- The door covers the opening in a serving robot's back through which two sealed lead batteries are changed.
- Datum: floor and the robot's vertical axis; +y is backward.
- The opening in the moulded plastic shell is 220 mm wide and 210 mm high, centred 376 mm up.
- The shell is PA6, which grows by up to 0.7% in moist air.
- The shell's outside there is at about y = 315, 322 and 326 at heights of 251, 376 and 501 mm. Sideways it falls from y = 322 in the middle to about 291 at x = ±130.
- Another panel begins at a height of 505 mm, and the shell's lower edge starts to round at about 249 mm. At the sides, 30 mm beyond the opening is free.
- The batteries' tops are 408 mm up. Above them the shell is hollow up to about 925 mm, where a plate closes it; relays stand in that space. Any gas from charging must escape.
- The door carries no load but its own weight. Staff open it with a hand tool a few times a year.
- Make 100 a year.

This is a shallow curved cover, so I vacuum-form it from 3 mm ABS, trim it, drill it in a jig and paint it. One forming tool suits 100 a year.

The door lies on the outside of the shell and needs no recess. At 260 x 250 mm it overlaps the opening by 20 mm all round and stops 4 mm below the next panel. Its inside is shaped 0.25 mm clear of the shell, so the scatter of two moulded parts doesn't make it rock on a high spot.

Six M4 screws stand in two upright rows, 240 mm apart. The side edges curve away most and would lift first. The holes are 7 mm, which allows 1.5 mm each way, with 12 mm washers under the screw heads. The corner screws stand 153 mm from the door's middle, where the shell's growth moves them by up to 1.07 mm, and the ABS doesn't follow. Holes of 5.5 mm would allow only 0.75 mm.

Charging gas is lighter than air. Three groups of seven 5 mm holes therefore sit 80 mm above the door's middle, at a height of 456 mm and clear of the battery tops. They don't meet the need alone: the hollow runs on some 470 mm above them, and gas that rises past them gathers there, round the relays. I therefore ask the shell's designer for an outlet of at least the same area, 410 mm², high in its back, close under the top plate; 21 holes of 5 mm give that. The door's holes then let fresh air in below. The robot must not be built without this outlet.

The model, in FreeCAD:

```python
"""Battery door."""

import math
import FreeCAD as App
import Part
from FreeCAD import Vector

SIDES = (1, -1)
RIVET_NUT_HEAD = 1
WAIST_Z = 240
TORSO_Z = WAIST_Z + RIVET_NUT_HEAD  # it stands on the heads of its rivet nuts, which leaves a dark seam round the waist
TORSO_ROWS = (
    (TORSO_Z, 0, 242, -236, 314, 2.3),
    (390, 2, 245, -240, 323, 2.3),
    (540, 4, 246, -242, 327, 2.3),
    (690, 7, 242, -241, 319, 2.3),
    (842, 10, 231, -236, 298, 2.25),
)
MOULD_R = 8
DOOR_Z, PANEL_W, PANEL_H, PANEL_R, PANEL_T = 376, 260, 250, 24, 3  # battery door
PANEL_SCREW_IN = 10
PANEL_HOLE = 7  # for M4 under 12 mm washers: the shell grows in moist air and the door doesn't
PANEL_BED = 0.25
PANEL_SCREWS = [(s * (PANEL_W / 2 - PANEL_SCREW_IN), k * (PANEL_H / 2 - PANEL_R - 6)) for s in SIDES for k in (-1, 0, 1)]
VENT_D = 5
VENT_PITCH = 10
VENTS = [(0, 0), *((VENT_PITCH * math.cos(k * math.pi / 3), VENT_PITCH * math.sin(k * math.pi / 3)) for k in range(6))]
DOOR_VENTS = [(k * 50, 80) for k in (-1, 0, 1)]  # high up, for the batteries' gas


def between(knots, values, t):
    """The smooth curve through values at knots, read at t."""
    k = max(i for i in range(len(knots) - 1) if i == 0 or knots[i] <= t)
    rates = [(b - a) / (v - u) for a, b, u, v in zip(values, values[1:], knots, knots[1:])]
    inner = [(a * (w - v) + b * (v - u)) / (w - u) for a, b, u, v, w in zip(rates, rates[1:], knots, knots[1:], knots[2:])]
    slopes = [2 * rates[0] - inner[0], *inner, 2 * rates[-1] - inner[-1]]
    step = knots[k + 1] - knots[k]
    s = (t - knots[k]) / step
    return (1 - s) ** 2 * ((1 + 2 * s) * values[k] + s * step * slopes[k]) + s * s * ((3 - 2 * s) * values[k + 1] + (s - 1) * step * slopes[k + 1])


def loop(points):
    curve = Part.BSplineCurve()
    curve.interpolate(Points=points, PeriodicFlag=True, Parameters=[float(k) for k in range(len(points) + 1)])
    return Part.Wire([curve.toShape()])


def set_in(ring, t, inset):
    """The section ring(t), drawn in within its own plane so that the skin through it lies inset deeper."""
    points, above, out = ring(t), ring(t + 1e-3), []
    up = (points[6] - points[0]).cross(points[12] - points[0]).normalize()
    for k, p in enumerate(points):
        along = points[(k + 1) % len(points)] - points[k - 1]
        outward = along.cross(up).normalize()
        out.append(p - outward * (inset / abs(along.cross(above[k] - p).normalize().dot(outward))))
    return out


def oval(row, inset=0):
    """24 points round one row of the torso, starting at the back."""
    z, lean, half, front, back, full = row
    points = []
    for k in range(-12, 12):
        u, v = math.sin(k * math.pi / 12), -math.cos(k * math.pi / 12)
        r = (abs(u) ** full + abs(v) ** full) ** (-1 / full)
        y = (front + back) / 2 + ((back - front) / 2 - inset) * r * v
        points.append(Vector((half - inset) * r * u, y, z + y * math.tan(math.radians(lean))))
    return points


def barrel_ring(z):
    return oval([between([row[0] for row in TORSO_ROWS], column, z) for column in zip(*TORSO_ROWS)])


def steps(start, end, count):
    return [start + (end - start) * k / count for k in range(count + 1)]


def rounding(before, corner, after, radius, inset):
    """Five rings that round the edge along the ring corner, whose two faces run on to the rings before and after."""
    arcs = []
    for k, p in enumerate(corner):
        along = (corner[(k + 1) % len(corner)] - corner[k - 1]).normalize()
        a, b = (along.cross(ring[k] - p).cross(along).normalize() for ring in (before, after))
        half = a.getAngle(b) / 2
        centre = p + (a + b).normalize() * (radius / math.sin(half))
        first, last = (p + way * (radius / math.tan(half)) - centre for way in (a, b))
        arcs.append([centre + (first * math.sin((1 - s) * (math.pi - 2 * half)) + last * math.sin(s * (math.pi - 2 * half))).normalize() * (radius - inset) for s in steps(0, 1, 4)])
    return [list(ring) for ring in zip(*arcs)]


def waist_rings(inset):
    return rounding(oval(TORSO_ROWS[0], 10), barrel_ring(TORSO_Z), barrel_ring(TORSO_Z + 10), MOULD_R, inset)


def barrel_rings(inset):
    return [waist_rings(inset)[-1], *(set_in(barrel_ring, z, inset) for z in steps(TORSO_Z, TORSO_ROWS[-1][0] - inset / 3, 6)[1:])]


def barrel_skin(inset):
    """The skin of the barrel alone, with its seam at the front."""
    return Part.makeLoft([loop(ring[12:] + ring[:12]) for ring in barrel_rings(inset)], False, False, False, 8).Faces[0]


def panel_prism(z):
    box = Part.makeBox(PANEL_W, 400, PANEL_H, Vector(-PANEL_W / 2, 0, z - PANEL_H / 2))
    return box.makeFillet(PANEL_R, [e for e in box.Edges if e.BoundBox.YLength > 399])


def panel_seat(panel, skin, at, z):
    """The point on the outside of the door at height z, at a point seen from behind, and the way out of the skin there."""
    x, height = -at[0], z + at[1]
    inside = panel.common(Part.makeLine(Vector(x, 500, height), Vector(x, 0, height)))
    point = max((v.Point for v in inside.Vertexes), key=lambda p: p.y)
    normal = skin.normalAt(*skin.Surface.parameter(point))
    return point, normal if normal.y > 0 else normal * -1


def bore(point, normal, d):
    return Part.makeCylinder(d / 2, 12, point - normal * 8, normal)


def panel_holes(panel, skin, z, vents):
    """A panel's screw holes and vents."""
    holes = [bore(*panel_seat(panel, skin, at, z), PANEL_HOLE) for at in PANEL_SCREWS]
    for middle in vents:
        point, normal = panel_seat(panel, skin, middle, z)
        across = Vector(0, 0, 1).cross(normal).normalize()
        up = normal.cross(across)
        holes += [bore(point + across * x + up * y, normal, VENT_D) for x, y in VENTS]
    return holes


outside = barrel_skin(-PANEL_BED - PANEL_T)
inside = barrel_skin(-PANEL_BED)

# the two skins cut the prism into three, and the door is the middle piece
pieces, _ = panel_prism(DOOR_Z).generalFuse([outside, inside])
panel = sorted(pieces.Solids, key=lambda s: s.CenterOfMass.y)[1]

result = panel.cut(panel_holes(panel, outside, DOOR_Z, DOOR_VENTS))
Part.show(result)
```
